Between each wheel of a pool robot and its fixed stub axle goes a bearing that must not turn on the stub. z runs outward from the track's inner edge, mm.

The stub is moulded in glass-filled plastic: 24 across at z −10.5, tapering by 0.55 degrees a side, with two opposite keys 3 wide that measure 26.4 over their tops. The frame's floor is at z −10.5 too; ribs about 2 thick radiate from the stub, and their edges are at z −1. The acetal wheel's hub runs from z 1.1 to 28; its bore is 30.3 at z 1.6, behind a lead-in, and narrows outward by 0.55 degrees a side. A disc, screwed to the stub's end, closes the joint at z 28.3.

Allow 250 N of radial load from track, gears and weight when the brush jams; it normally turns at 22 rpm. It runs in pool water with fine sand, without grease, and the owner should be able to replace it. We need 240,000 a year.

Without this sleeve, acetal would run on abrasive glass-filled plastic. A cheap replaceable one takes the wear instead. HDPE slides well on acetal in water, doesn't swell, and is ample for the load: 250 N over 30 × 27 mm is 0.31 MPa.

The outside is 30 mm and narrows by 0.5 toward the end, which gives draft and follows the wheel's bore with 0.3 mm of play. The bore follows the stub's taper with 0.15 mm to spare. Two keyways keep the bush still, so all sliding happens on its smooth outside. About 1.7 mm of wall is left over them.

A flange 36 mm across fills the space from the frame's ribs to z 0.8. It keeps the wheel off the frame and leaves 0.3 mm of side play there. The far end reaches the disc at z 28.3, so the wheel's hub is 0.3 mm clear of it and the screw can't clamp the wheel.

The model, in CadQuery:

```python
"""Wheel bush."""

from math import radians, tan
import cadquery as cq

STOUT = 3.5  # wall of the side frame, on which the stub stands
LEAST_DRAFT = 0.55
PLAY = 0.3  # running fit between mouldings
TRACK_X = 141
WHEEL_Z = 1
HUB_END = 28
STUB_D, BUSH_D, STUB_KEY = 24, 30, (3, 26.4)
TUB_X = 127
FRAME_X = 140


def lean(depth, draft=LEAST_DRAFT):
    """How far a drafted face moves over that depth."""
    return abs(depth) * tan(radians(draft))


def turned(*profile):
    return cq.Workplane("XZ").polyline(profile).close().revolve(360, (0, 0, 0), (0, 1, 0))


def peg(d, root, tip, draft=LEAST_DRAFT):
    """A round boss or core pin along z: d across at its root, drafted toward its tip."""
    return turned((0, root), (d / 2, root), (d / 2 - lean(tip - root, draft), tip), (0, tip))


def pad(w, l, root, tip, draft=LEAST_DRAFT):
    """A block along z: w x l at its root, drafted toward its tip."""
    return cq.Workplane("XY", origin=(0, 0, root)).rect(w, l).extrude(tip - root, taper=draft)


seat, end, plate = FRAME_X - TRACK_X, HUB_END + PLAY, TUB_X + STOUT - TRACK_X
result = (
    turned(
        (0, seat),
        (BUSH_D / 2 + 3, seat),
        (BUSH_D / 2 + 3, WHEEL_Z - 0.2),
        (BUSH_D / 2, WHEEL_Z - 0.2),
        (BUSH_D / 2 - lean(end - 0.6), end - 0.6),
        (BUSH_D / 2 - 0.8, end),
        (0, end),
    )
    .cut(peg(STUB_D + 0.15, plate, end + 1))
    .cut(pad(STUB_KEY[0] + 0.2, STUB_KEY[1] + 0.3, plate, end + 1))
)
```
